Foam is injected between the liner and shell of an undercounter freezer, and this part closes the shell's rear above the compressor bay and lets the foam in. From the bay's ceiling and the centre line, seen from the front, it seals on flanges that lie in one vertical plane: the lower one reaches 27.5 mm up, those of the sides run from 270 to 297.5 out, and the roof's from 533 to 572.4 up. A 16 mm cable duct passes 100 left and 556 up, a 10 mm probe tube 82.5 left and 465 up, and a condenser of about 1.7 kg hangs in warm room air on four M4 screws, 232 either side at 93 and 503 up; 2,000 a year.

All four flanges lie in one plane, so the back can be a flat sheet: 588 × 568 mm of 0.61 galvanised steel, laser cut and powder coated, with no bends. It laps the side flanges by 24, the lower one by 25.5 and the roof's by 37, which leaves broad bands for sealant. Its edges stop 2 to 3.5 short of the cabinet's corners, clear of the bends there.

The condenser puts only 1.7 × 9.81 / 4 = 4 N on each screw. An M4 thread has a pitch of 0.7, though, so 0.61 sheet would not hold one full turn. Four 6 mm holes therefore take closed rivet nuts, which also keep foam out of the threads.

Foam enters through a 20 mm hole on the centre line, so it has equally far to run to either side. Sealant shuts every edge, though, so the fill hole alone would leave the air that it drives ahead caught in the corners, as pockets without foam. Four 4 mm vents, 260 either side at 40 and 520 up, let it out there; they clear the flanges and their sealant by at least 8. They are trimmed flush and sealed once the foam has set, and before the condenser is hung, as its stays cover the upper two. Duct and tube have 0.1 of clearance all round, small enough to seal. The corners are rounded to 2.

The model, in build123d:

```python
"""Back, where it stands in the cabinet: z = 0 lies 252 below the bay's ceiling, and the flanges' plane is y = 595."""

from build123d import *

SKIN = 0.61
HALF = 297.5
REAR = 595
TOP = 825
SEAM = 0.2
BAY_Z = 252  # ceiling of the compressor bay
FILL_AT = (0, REAR, 500)
FILL_D = 20
VENT_D = 4
VENTS = [(x, REAR, BAY_Z + up) for x in (-260, 260) for up in (40, 520)]  # let the air out of the corners; sealed after foaming
PROBE_X = -82.5
PROBE_Z = 717
PROBE_TUBE = 10
DUCT_X = -100
DUCT_Z = 808
DUCT_D = 16
GRILLE_SCREWS = [(x, z) for x in (-283, 283) for z in (50, 225)]
GRID_TOP = 770
GRID_PITCH = 55
GRID_ROWS = 9
WIRE_L = (GRID_ROWS - 1) * GRID_PITCH + 20
GRID_MID = GRID_TOP + 10 - WIRE_L / 2
STAY_X = 204
STAY_HOLE = 28
STAY_PITCH = 410
STAY_SCREWS = [(s * (STAY_X + STAY_HOLE), GRID_MID + k * STAY_PITCH / 2) for s in (-1, 1) for k in (-1, 1)]
RIVET_D = 6
RIVETS = [(x, REAR + SKIN, z) for x, z in STAY_SCREWS] + [(x, REAR, z) for x, z in GRILLE_SCREWS]
X, Y, Z = (1, 0, 0), (0, 1, 0), (0, 0, 1)
LEFT = (-1, 0, 0)
CUT = Mode.SUBTRACT


def at(point, way=Z):
    """A place whose z axis points the given way."""
    return Plane(point, x_dir=Y if way in (X, LEFT) else X, z_dir=way).location


def block(xs, ys, zs, mode=Mode.ADD):
    with Locations(tuple(sum(span) / 2 for span in (xs, ys, zs))):
        Box(*[abs(b - a) for a, b in (xs, ys, zs)], mode=mode)


def holes(d, way, points, reach=8):
    with Locations(*[at(p, way) for p in points]):
        Cylinder(d / 2, 2 * reach, mode=CUT)


with BuildPart() as back:
    block((3.5 - HALF, HALF - 3.5), (REAR, REAR + SKIN), (BAY_Z + 2, TOP - 3))
    fillet(back.edges().filter_by(Axis.Y), 2)
    holes(DUCT_D + SEAM, Y, [(DUCT_X, REAR, DUCT_Z)])
    holes(PROBE_TUBE + SEAM, Y, [(PROBE_X, REAR, PROBE_Z)])
    holes(FILL_D, Y, [FILL_AT])
    holes(VENT_D, Y, VENTS)
    holes(RIVET_D, Y, RIVETS)

result = back.part
```
